A medical robot's cart has a steel frame inside a thin plastic shell, whose two halves meet at the back. Design the upright behind that rear seam. It backs the shell against knocks and carries the mains inlet and a saline pump.

Heights are above the floor, x from the cart's middle. The rear face lies 262 mm behind the middle.
- It stands between two welded steel plates, at 175 and 773.
- Ribs of the shell end 0.5 behind the rear face, up to height 568. They pass on a push of 200 N.
- Inlet at 690: body 47 high, 27 wide, 32 deep; two M3 screws at x ±20.
- Pump at 615: threaded neck Ø22 with upright flats 20 apart, 45 long, and a nut 27 across flats. It must not turn.
- A plastic frame round both: M3 screws at x ±38.5, heights 592 and 712.
- Air slots in the shell start at x ±65 and must stay open.
- The shelves end 102 in front of the rear face.

Yearly need: 100.

A flat strip would fit, but it would be far too soft. 200 N in the middle of 598 mm would bend a 128 × 3 strip by about 15 mm if its ends can tilt. Folding both edges forward by 35 mm makes a channel that bends less than 0.1 mm, at about 200 × 598 / 4 / 2,020 = 15 MPa.

So it is one piece of 3 mm S235, cut by laser and bent twice with a 3 mm inner radius. It welds straight to the frame's plates and is powder coated with them. At 128 mm wide it leaves the air slots open.

The flat web faces the rear, where ribs, inlet and pump bear on it. The laser cuts both openings to shape. The inlet's is 27.5 × 47.5, and the pump's is Ø22.5 with flats 20.25 apart, so neither part can turn. The pump's nut has the whole width inside the channel.

All six screws go into M3 threads in the sheet itself. 3 mm gives six turns, enough for parts this light.

The part in FreeCAD (millimetres):

```python
"""Spine. A channel between base plate and top plate, right behind the rear seam. It backs the shell, and carries mains inlet and pump; y is the height above the floor, and z runs forward from the rear face"""

import FreeCAD as App
import Part
from FreeCAD import Vector

MOUNT_Z = 800  # height above the floor at which the robot's arm stands on the cart
PLATE_T, CASTOR_H, SEAT_H = 12, 128, 15
OUTRIGGER_T = 15
RISER_T = 20
BASE_Z, TOP_Z = CASTOR_H + OUTRIGGER_T + RISER_T, MOUNT_Z - SEAT_H
POST_L = TOP_Z - 2 * PLATE_T - BASE_Z
SPINE_W = 128
SPINE_D = 35
SPINE_T = 3
SPINE_BEND = 3
INLET_Z = 690
INLET_BODY = (47, 27, 32)
INLET_SCREWS = 40
CUT_PLAY = 0.5
PUMP_Z = 615
PUMP_D = 22
PUMP_FLATS = 20
WINDOW_Z = 652
REAR_SCREWS = (77, 120)


def corners(w, l):
    return [(x * w / 2, y * l / 2) for x, y in ((1, 1), (-1, 1), (-1, -1), (1, -1))]


def bent_block(w, z, r):
    """A block from z upwards, with its two long lower edges rounded."""
    block = Part.makeBox(w, POST_L, SPINE_D, Vector(-w / 2, BASE_Z + PLATE_T, z))
    bends = [e for e in block.Edges if abs(e.CenterOfMass.z - z) < 0.01 and abs(e.CenterOfMass.x) > 1]
    return block.makeFillet(r, bends)


def spine_openings():
    """Both keep their part from turning: the inlet's is oblong, the pump's has two flats."""
    flats = PUMP_FLATS + CUT_PLAY / 2
    pump = Part.makeCylinder((PUMP_D + CUT_PLAY) / 2, SPINE_T, Vector(0, PUMP_Z, 0))
    pump = pump.common(Part.makeBox(flats, 2 * PUMP_D, SPINE_T, Vector(-flats / 2, PUMP_Z - PUMP_D, 0)))

    w, l = INLET_BODY[1] + CUT_PLAY, INLET_BODY[0] + CUT_PLAY
    inlet = Part.makeBox(w, l, SPINE_T, Vector(-w / 2, INLET_Z - l / 2, 0))
    inlet = inlet.makeFillet(2, [e for e in inlet.Edges if e.BoundBox.ZLength > SPINE_T / 2])
    return [pump, inlet]


def inlet_screws():
    return [(k * INLET_SCREWS / 2, INLET_Z) for k in (1, -1)]


def rear_screws():
    return [(x, y + WINDOW_Z) for x, y in corners(*REAR_SCREWS)]


def spine_holes():
    """Inlet and bezel screws, M3 tapped through."""
    d = 3
    return [Part.makeCylinder(d / 2, SPINE_T + 0.6, Vector(x, y, -0.3)) for x, y in inlet_screws() + rear_screws()]


piece = bent_block(SPINE_W, 0, SPINE_BEND + SPINE_T)
piece = piece.cut(bent_block(SPINE_W - 2 * SPINE_T, SPINE_T, SPINE_BEND))
piece = piece.cut(spine_openings() + spine_holes())

result = piece.removeSplitter()
Part.show(result)
```
